Design the driven wheel and tool spindle of a hand mixer. Datum: spindle axis, z up from the nose face.

- Worm: axis at z = 40, 19.5 mm away; two starts, right-handed, lead 4.45, pitch diameter 9.26, 20 degrees, thread gap 1.36 at the pitch line. Ratio 21:1.
- Bearings: 12 mm sleeve from z = 11 to 35.5; collar of 10.05 to 10.15 bore from z = 49 to 54, closed above by a plate at z = 54.
- Tool: 6 mm shank from below, tip at z = 52; ears 8.6 across, 1.5 thick, z = 10.5 to 15.5. A 1.2 mm spring wire must reach its 4 mm groove at z = 47 from one side and clip round the spindle.
- Ejector: 3.8 mm prong from above, down to z = 45.8.

Load 0.6 Nm for minutes at a time, up to 1,143 rpm, greased. The tool must be insulated from the metal sleeve. Two wheels must be assembled in step, at a known angle to their ears: those of both then stand 24 degrees from the worm's axis, anticlockwise seen from above. 600,000 a year.

At 21:1 on a two-start worm I need 42 teeth, module 0.7. Acetal runs well on greased steel, insulates the tool and lets me mould gear, journal and socket as one piece.

The load is 0.6 Nm / 14.87 mm = 40 N. I use the wide thread gap for teeth 1.21 mm thick at the pitch circle. The flanks follow the worm's helix near the middle, only on the side where that gives draft, so the mould can part through the teeth.

The journal is 11.86 mm, with two shallow flats that carry grease and keep the parting lines off the bearing. A 15 mm shoulder takes thrust on the sleeve. The web is 2.5 mm, to limit sink.

The socket is drilled to 6.1 mm after moulding, since a long drafted core would let the shank wobble. Below it are a 10 mm funnel and slots for the ears. A side slot at z = 47 admits the wire. A bar across the web shows the ears' angle: bars in line means in step.

The model, in CadQuery:

```python
"""Worm wheel."""

import math
import cadquery as cq

DRAFT = 1
SPACING = 39  # of the spindles
AXIS_Z = 40
MODULE, TEETH, STARTS, WORM_D, FACE, BACKLASH = 0.7, 42, 2, 9.26, 7, 0.15
TOOTH_GAIN, TOOTH_RAMP = 0.25, 1.5  # the plastic teeth are thickened at the cost of the steel thread; each flank follows the helix this far from the middle
HELIX = math.degrees(math.asin(STARTS * MODULE / WORM_D))
WHEEL_R = (SPACING - WORM_D) / 2
SPINDLE_FOOT = 5
SLEEVE_TOP = 35.5
HUB_TOP = 53.8
JOURNAL_D = 11.86
HUB_D = 10
SOCKET, SOCKET_MOUTH, SOCKET_TOP = 6.1, 10, 42.5
CLIP_Z = 47
CLIP_WIRE = 1.2
TIP_Z = 52
GROOVE_D = 4
EAR_AT = 39
EAR_L = 5
EAR_T = 1.5
EAR_SPAN = 8.6
PHASE = 24


def cos(degrees):
    return math.cos(math.radians(degrees))


def peg(d, h, draft=DRAFT):
    """A drafted pin, d across on z = 0; it hangs down if h is negative."""
    top = d / 2 - abs(h) * math.tan(math.radians(draft))
    return cq.Workplane(obj=cq.Solid.makeCone(d / 2, top, abs(h), cq.Vector(0, 0, 0), cq.Vector(0, 0, h)))


def rib(x, y, h, draft=DRAFT):
    """A drafted block, x by y on z = 0."""
    return cq.Workplane("XY").rect(x, y).extrude(h, taper=draft)


def tooth_ring(z):
    """The wheel's outline at height z from its middle. A flank follows the worm's helix on the side where that gives it draft, and so wraps the thread."""
    alpha = math.atan(math.tan(math.radians(20)) / cos(HELIX))
    lean = math.copysign(min(abs(z), TOOTH_RAMP), z) * math.tan(math.radians(HELIX)) / WHEEL_R
    radii = (WHEEL_R - 1.25 * MODULE, WHEEL_R, WHEEL_R + MODULE)
    rolls = [math.acos(min(WHEEL_R * math.cos(alpha) / r, 1)) for r in radii]
    halves = [math.pi / 2 / TEETH + (TOOTH_GAIN - BACKLASH) / 2 / WHEEL_R + math.tan(alpha) - alpha - math.tan(a) + a for a in rolls]
    turns = [(math.radians(90 - PHASE + 360 * k / TEETH) + lean * (s * z < 0), s) for k in range(TEETH) for s in (-1, 1)]
    flanks = [[cq.Vector(r * math.cos(turn + s * h), r * math.sin(turn + s * h), AXIS_Z + z) for r, h in zip(radii, halves)][::-s] for turn, s in turns]
    return cq.Wire.assembleEdges(
        [e for a, b in zip(flanks, flanks[1:] + flanks[:1]) for e in (cq.Edge.makeThreePointArc(*a), cq.Edge.makeLine(a[2], b[0]))]
    )


def clip_slot():
    return (
        cq.Workplane("XY")
        .box(20 - GROOVE_D / 2, 14, CLIP_WIRE + 0.24, centered=(False, True, True))
        .translate((GROOVE_D / 2, 0, CLIP_Z))
    )


teeth = cq.Solid.makeLoft([tooth_ring(z) for z in (-FACE / 2, -TOOTH_RAMP, 0, TOOTH_RAMP, FACE / 2)], True)

# timing bar: the beaters are in step when the bars of both wheels are in line
timing_bar = rib(1.5, 2 * WHEEL_R - 5, 2).rotate((0, 0, 0), (0, 0, 1), -PHASE).translate((0, 0, AXIS_Z - 1))

# the flats carry grease, and keep the parting lines off the journal
journal_h = SLEEVE_TOP + 0.1 - SPINDLE_FOOT
journal = (
    cq.Workplane("XY", origin=(0, 0, SPINDLE_FOOT))
    .circle(JOURNAL_D / 2)
    .extrude(journal_h)
    .intersect(
        cq.Workplane("XY", origin=(0, 0, SPINDLE_FOOT))
        .rect(JOURNAL_D + 2, JOURNAL_D - 0.3)
        .extrude(journal_h)
    )
)

# thrust shoulder
shoulder = cq.Workplane("XY", origin=(0, 0, SLEEVE_TOP + 0.1)).circle(7.5).extrude(2)

hub = peg(HUB_D + 0.2, HUB_TOP - AXIS_Z + 2, 0.6).translate((0, 0, AXIS_Z - 2))

# slots for the ears
ear_slots = rib(EAR_SPAN + 0.6, EAR_T + 0.4, TIP_Z - EAR_AT + EAR_L / 2 + 0.1 - SPINDLE_FOOT, 0.6)

wheel = (
    cq.Workplane(obj=teeth)
    .cut(peg(2 * WHEEL_R - 6, 2.5 - FACE, 2).translate((0, 0, AXIS_Z + FACE / 2)))
    .union(timing_bar)
    .union(journal)
    .union(shoulder)
    .union(hub)
    .cut(peg(SOCKET, HUB_TOP - SOCKET_TOP, -0.6).translate((0, 0, SOCKET_TOP)))
    .cut(cq.Workplane("XY").circle(SOCKET / 2).extrude(SOCKET_TOP))
    .cut(peg(SOCKET_MOUTH, 3, 40).translate((0, 0, SPINDLE_FOOT)))  # funnel for the tool's tip
    .cut(ear_slots.translate((0, 0, SPINDLE_FOOT)))
    .cut(clip_slot())
)

result = wheel
```
